Between a robot's tool flange and its gripper mechanism goes a housing; this is that part. Measure from the flange's face, downward. Above is an ISO 9409-1-125-6-M10 flange, 160 mm across, with a 10 mm hole for a locating pin at 62.5 mm radius. An air cylinder hangs inside on the centre line: 75.5 mm square, 99 mm long, four M8 threads on a 56.5 mm square, with fittings that reach 71.5 mm from the axis. Its two 6 mm hoses and a switch cable enter from the rear, through a rubber grommet made for a 22 mm hole. At 140 mm down, a 30 mm thick yoke that carries the jaws is held by M10 screws 150 and 180 mm either side. The cylinder pushes against the yoke with 1,870 N, and the workpiece weighs 11 kg. Keep it light, and proof against drips from above. Quantity: 50 a year.

It is a hood: a round neck under the flange that widens into a skirt 404 × 204 mm, wide enough for the outer yoke screws at 180 mm. Sand-cast A356 gives this hollow form with 9 mm skirt walls, and keeps it light.

The neck is 154 mm inside, but 148 mm in the last 3 mm under the roof, so the fittings at 71.5 mm clear it by 2.5 mm. Its roof is 22 mm thick. The cylinder's screws are sunk 9 mm into it from above, so their heads stay below the flange's face. A 160 mm recess centres the hood on the flange and a pressed-in pin sets its angle. I use only the four flange screws that a driver can reach past the yoke.

Solid pads at both ends of the skirt take the yoke's M10 threads, 20 mm deep. The cylinder's 1,870 N comes to under 500 N a screw. It is milled from its two ends, and a 22 mm hole drilled from the rear takes the grommet for hoses and cable.

The model, in CadQuery:

```python
"""Gripper base. Z = 0 is the tool flange's face and Z points up, so depths below the face are negative."""

import math
import cadquery as cq

DRAFT = 1
STOCK = 3  # on cast faces that are machined
LEAD = 0.8  # lead-in chamfers
EDGE = 0.5
DOWEL_FIT = 0.03  # a hole that holds its dowel fast is reamed under size
PITCH = {10: 1.5}
TAP_DRILL = {10: 8.5}
CLEAR = {8: 9, 10: 11}
COUNTERBORE = {8: 14}
PILOT_H = 5
TOOL_D = 160
TOOL_PCD = 125
TOOL_PIN = (10, 9.97, 10)  # the gripper's diamond pin, for the flange's 10 H7 hole
HOOD, HOOD_TOP = (404, 204), (180, 90)
HOOD_FROM, HOOD_SKIRT, HOOD_RIM, HOOD_WALL, NECK_D, NECK_ROOM_D, HOOD_ROOF = -22, -125, -140, 9, 178, 154, -22
YOKE_T = 30
YOKE_SCREWS = (150, 180)
AIR_HOLES = 56.5


def polar(r, deg):
    return r * math.cos(math.radians(deg)), r * math.sin(math.radians(deg))


def spun(profile):
    """A solid of revolution about Z, from (radius, z) corners."""
    return cq.Workplane("XZ").polyline(profile).close().revolve(360, (0, 0, 0), (0, 1, 0))


def cast_boss(r, root, end):
    """A drafted round boss, of radius r at its end."""
    root_r = r + abs(end - root) * math.tan(math.radians(2 * DRAFT))
    return spun([(0, root), (root_r, root), (r, end), (0, end)])


def frustum(rows):
    """A hip roof through rows of (length, width, z)."""
    wires = [cq.Workplane("XY", origin=(0, 0, z)).rect(length, width).val() for length, width, z in rows]
    return cq.Workplane(obj=cq.Solid.makeLoft(wires, True))


TOOL_DOWEL = (0, -TOOL_PCD / 2)
HOOD_SCREWS = [polar(TOOL_PCD / 2, deg) for deg in (60, 120, 240, 300)]  # the four that a driver reaches past the yoke, jaws and springs
AIR_SCREW_SEAT = -9
YOKE_POINTS = [(s * x, 0) for x in YOKE_SCREWS for s in (1, -1)]
HOSE_HOLE_D, HOSE_HOLE_Z = 22, -42
HOOD_VENT_D, HOOD_RELIEF = 24, (52, 5)


def gripper_base_room():
    rim, inset = HOOD_RIM - STOCK, 2 * HOOD_WALL
    room = (
        frustum([
            (HOOD[0] - inset, HOOD[1] - inset, rim),
            (HOOD[0] - inset - 2, HOOD[1] - inset - 2, HOOD_SKIRT - 3),
            (HOOD_TOP[0] - inset, HOOD_TOP[1] - inset, HOOD_FROM - 8),
        ])
        .union(cast_boss(NECK_ROOM_D / 2, HOOD_SKIRT, HOOD_ROOF - STOCK))
        .union(cast_boss(HOOD_VENT_D / 2, HOOD_ROOF - STOCK, PILOT_H))
        .union(cast_boss(HOOD_RELIEF[0] / 2, HOOD_ROOF - STOCK, HOOD_ROOF + HOOD_RELIEF[1]))
        .union(cast_boss(HOOD_RELIEF[0] / 2, PILOT_H, -HOOD_RELIEF[1]))
    )
    # pads for the yoke
    outline = cq.Sketch().rect(100, YOKE_T + 10).vertices().fillet(8)
    pad = cq.Workplane("XY").placeSketch(outline).extrude(-rim, taper=DRAFT).mirror("XY")
    for side in (1, -1):
        room = room.cut(pad.translate((side * (YOKE_SCREWS[0] + 32), 0, 0)))
    return room


def gripper_base_body():
    return (
        frustum([
            (*HOOD, HOOD_RIM - STOCK),
            (HOOD[0] - 1, HOOD[1] - 1, HOOD_SKIRT),
            (*HOOD_TOP, HOOD_FROM),
        ])
        .union(cast_boss(NECK_D / 2, HOOD_SKIRT, PILOT_H - 1))
        .cut(gripper_base_room())
    )


def make_gripper_base():
    # the rim, machined flat
    stock = cq.Workplane("XY", origin=(0, 0, HOOD_RIM)).rect(HOOD[0] + 20, HOOD[1] + 20).extrude(-4 * STOCK)
    hood = gripper_base_body().cut(stock)
    hood = hood.newObject(hood.faces("<Z").val().outerWire().Edges()).chamfer(EDGE)

    # the flange's seat, with a lead-in at its mouth
    mouth = PILOT_H - 1
    hood = hood.cut(spun([(0, mouth), (TOOL_D / 2 + LEAD, mouth), (TOOL_D / 2, mouth - LEAD), (TOOL_D / 2, 0), (0, 0)]))

    # the roof, machined from below
    hood = hood.cut(cq.Workplane("XY", origin=(0, 0, HOOD_ROOF)).circle((NECK_ROOM_D - 6) / 2).extrude(-2 * STOCK))

    # screw holes through the roof
    air_screws = cq.Workplane("XY").rarray(AIR_HOLES, AIR_HOLES, 2, 2)
    hood = (
        hood.cut(air_screws.circle(COUNTERBORE[8] / 2).extrude(AIR_SCREW_SEAT))
        .cut(air_screws.circle(CLEAR[8] / 2).extrude(HOOD_ROOF - 4))
        .cut(cq.Workplane("XY").pushPoints(HOOD_SCREWS).circle(CLEAR[10] / 2).extrude(HOOD_ROOF - 4))
    )

    # the reamed dowel hole
    d, depth = TOOL_PIN[0] - DOWEL_FIT, TOOL_PIN[2] + 1
    dowel_hole = spun([(0, 0), (d / 2 + LEAD, 0), (d / 2, -LEAD), (d / 2, -depth), (0, -depth - 0.3 * d)])
    hood = hood.cut(dowel_hole.translate((*TOOL_DOWEL, 0)))

    # the yoke's tapped holes
    d, thread = TAP_DRILL[10], HOOD_RIM + 20
    depth = thread + 3 * PITCH[10]
    yoke_hole = spun([(0, HOOD_RIM), (5, HOOD_RIM), (5, thread), (d / 2, thread), (d / 2, depth), (0, depth + 0.3 * d)])
    for x, y in YOKE_POINTS:
        hood = hood.cut(yoke_hole.translate((x, y, 0)))

    # the hose's hole through the neck
    hose_hole = cq.Workplane("XZ", origin=(0, NECK_D / 2 + 3, HOSE_HOLE_Z)).circle(HOSE_HOLE_D / 2).extrude(20)
    return hood.cut(hose_hole)


result = make_gripper_base()
```
